The vane of a rotary air actuator needs a seal on every edge that passes the chamber, with no path round its corners.

Origin at the chamber's centre, blade along +x. The chamber is 27 mm across and 21.5 mm high, with 2 mm corner radii. The aluminium vane is 19 mm high. Its hub is 11 mm across; its blade is 6 mm thick and reaches x = 12.25. A 7.98 mm steel shaft is already pinned through the hub. Another seal, fixed to the housing, wipes the hub over the chamber's full height, so the hub's outline must carry on to floor and ceiling.

Air is dry, up to 10 bar from either side, and the surfaces are greased, with a friction of about 0.15. Torque is scarce: at 5.5 bar this seal may take 0.2 N m at most. The stroke is 183 degrees. Plan for 1,500 a year.

A loose seal would need grooves and would leave gaps where blade meets hub. So the nitrile is moulded and bonded onto the pinned rotor in one piece. The mould parts beside the blade's lip, which keeps flash off the edge that seals.

Friction decides the section. One lip, 0.3 mm wide, stands 0.6 mm above a base 4 mm wide. It reaches 0.2 mm past the wall, floor and ceiling. I estimate that force times radius adds up to 750 N mm at 5.5 bar, which at a friction of 0.15 costs 0.11 N m.

The lip's corners have a radius of 2.2 mm, the chamber's 2 mm plus the squeeze, so the contact runs on round them.

At both ends of the hub the lip becomes a ring at its outer edge. The rubber there keeps the 11 mm outline, so the fixed seal has an unbroken surface to wipe from floor to ceiling. Inside, the rubber closes on the shaft.

The part in CadQuery (millimetres):

```python
"""Vane seal."""

import cadquery as cq

LOWER_H = 13.5
CHAMBER_D, FLOOR_Z, CEILING_Z = 27, 0.5, 8.5  # two stacked rings form the chamber: the floor is measured from the foot of the lower one, LOWER_H high, and the ceiling from the foot of the upper one
CHAMBER_H = LOWER_H - FLOOR_Z + CEILING_Z
CORNER_R = 2  # of the chamber; the seals' corners follow it, and lead them into the bore at under 30 degrees
SHAFT_D, SHAFT_PLAY = 8, 0.02
VANE_HUB_D, BLADE_T, VANE_GAP = 11, 6, 1.25
VANE_H = CHAMBER_H - 2 * VANE_GAP
VANE_TIP, VANE_CORNER = CHAMBER_D / 2 - VANE_GAP, 0.5
SQUEEZE = 0.2  # the vane seal stands so far past the faces that it seals
VANE_SEAL_W, LIP_W, LIP_RISE = 4, 0.3, 0.6  # one narrow lip


def vane_blank():
    blade = (
        cq.Workplane("XY")
        .box(VANE_TIP, BLADE_T, VANE_H, centered=(False, True, True))
        .faces(">X")
        .edges("|Y")
        .chamfer(VANE_CORNER)
    )
    hub = cq.Workplane("XY").circle(VANE_HUB_D / 2).extrude(VANE_H / 2, both=True)
    return hub.union(blade)


# Moulded onto the rotor: one lip round the blade, which runs into a lip round each end of the hub
reach, half, hub_r = CHAMBER_D / 2 + SQUEEZE, CHAMBER_H / 2 + SQUEEZE, VANE_HUB_D / 2
root = half - LIP_RISE
blank = vane_blank()

lip = (
    cq.Workplane("XY")
    .box(2 * reach, LIP_W + 2 * LIP_RISE, 2 * half)
    .edges("|Y")
    .fillet(CORNER_R + SQUEEZE)
    .faces("|Y")
    .edges()
    .chamfer(LIP_RISE)
)
body = (
    cq.Workplane("XY")
    .box(2 * (reach - LIP_RISE), VANE_SEAL_W, 2 * root)
    .edges("|Y")
    .fillet(CORNER_R + SQUEEZE - LIP_RISE)
)
blade_side = cq.Workplane("XY").box(2 * reach, 2 * reach, 2 * reach, centered=(False, True, True))
hub = cq.Workplane("XY").circle(hub_r).extrude(half, both=True)
recess = cq.Workplane(
    obj=cq.Solid.makeCone(
        hub_r - LIP_W - LIP_RISE, hub_r - LIP_W, LIP_RISE, cq.Vector(0, 0, root), cq.Vector(0, 0, 1)
    )
)
shaft = cq.Workplane("XY").circle((SHAFT_D - SHAFT_PLAY) / 2).extrude(half, both=True)

result = (
    lip.union(body)
    .intersect(blade_side)
    .union(hub)
    .cut(recess)
    .cut(recess.mirror("XY"))
    .cut(blank)
    .cut(shaft)
)
```
